Side plate of the hollow swing arm that carries a care bed's side rail; two per arm, 160 a year.

Datum: lower pivot axis, x outward from the bed, z up, in mm.
- Pivot bars, 18 mm diameter, pass through at (0, 0) and (0, 215) and stay fixed in the plate.
- A hardened 8 m6 pin at (21.1, 63.3) carries the latch and must stay put without clips.
- A gas spring hangs from an M5 screw at (61, 127), on one side of the arm only.
- With the rail up, the arm's back edge rests on a 16 mm bar at (−20, 45).
- A folded skin between the plates runs through (32, −2), (97, 74), (68, 152) and (18, 175).
- Loads per plate: 2.9 kN down from the upper pivot with 250 N sideways, and 1.1 kN at the latch pin.

Everything in the arm hangs on this plate, so its outline simply joins the given points. The back edge runs straight at x = −12, which is where it touches the 16 mm bar. The front bulges along the skin, far enough to hold the latch pin and the spring.

Above the skin it narrows to a 24 mm neck, centred on the pivots. There 3 mm plate sees 2,900 / 72 = 40 MPa, plus about 24 MPa from the side load: low for S355.

The pivot holes are 18.2 mm, so the bars slide in before welding. The latch hole is reamed to 7.97 mm, and the pin's press fit holds it. It bears on the plate with 1,100 / (3 × 8) = 46 MPa.

Both plates get the 5.1 mm spring hole, though only one uses it. That makes a single laser-cut part for either side of every arm.

CAD program (CadQuery, mm):

```python
"""Arm cheek."""

import math
import cadquery as cq

THIN_T = 3
ARM_L = 215
LINK_OFF = (-20, 45)
BAR_D = 18
ARM_BACK = -12
SKIN_LINE = [(32, -2), (97, 74), (68, 152), (18, 175)]
GAS_TOP = (61, 127)
LATCH_REACH = 45
LATCH_SEAT = 7.97


def belt(wp, *circles):
    """The outline that a belt takes anticlockwise round circles (x, y, r): r = 0 is a sharp corner, r < 0 a hollow one."""
    runs = []
    for (x0, y0, r0), (x1, y1, r1) in zip(circles, circles[1:] + circles[:1]):
        turn = math.atan2(y1 - y0, x1 - x0) - math.acos((r0 - r1) / math.hypot(x1 - x0, y1 - y0))
        c, s = math.cos(turn), math.sin(turn)
        runs.append(((x0 + c * r0, y0 + s * r0), (x1 + c * r1, y1 + s * r1)))
    wp = wp.moveTo(*runs[0][0])
    for (_, b), (c, _) in zip(runs, runs[1:] + runs[:1]):
        wp = wp.lineTo(*b)
        if math.dist(b, c) > 1e-6:
            wp = wp.tangentArcPoint(c, relative=False)
    return wp.close()


# the latch pin lies square to the link, the way that the arm leaves the catch bar
LINK_L = math.hypot(*LINK_OFF)
LATCH_PIN = (LINK_OFF[0] + LATCH_REACH * LINK_OFF[1] / LINK_L, LINK_OFF[1] - LATCH_REACH * LINK_OFF[0] / LINK_L)


def make_arm_cheek():
    (x0, z0), (x1, z1), (x2, z2), (x3, z3) = SKIN_LINE
    outline = belt(
        cq.Workplane("XZ", origin=(0, THIN_T / 2, 0)),
        (0, 0, -ARM_BACK),
        (x0 - 6, z0 + 5, 10),
        (x1 - 15, z1 + 3, 15),
        (x2 - 12, z2 - 9, 15),
        (x3 + 4, z3 + 12, -10),
        (0, ARM_L, -ARM_BACK),
    )
    return (
        outline
        .pushPoints([(0, 0), (0, ARM_L)]).circle((BAR_D + 0.2) / 2)
        .pushPoints([LATCH_PIN]).circle(LATCH_SEAT / 2)
        .pushPoints([GAS_TOP]).circle(5.1 / 2)
        .extrude(THIN_T)
    )


result = make_arm_cheek()
```
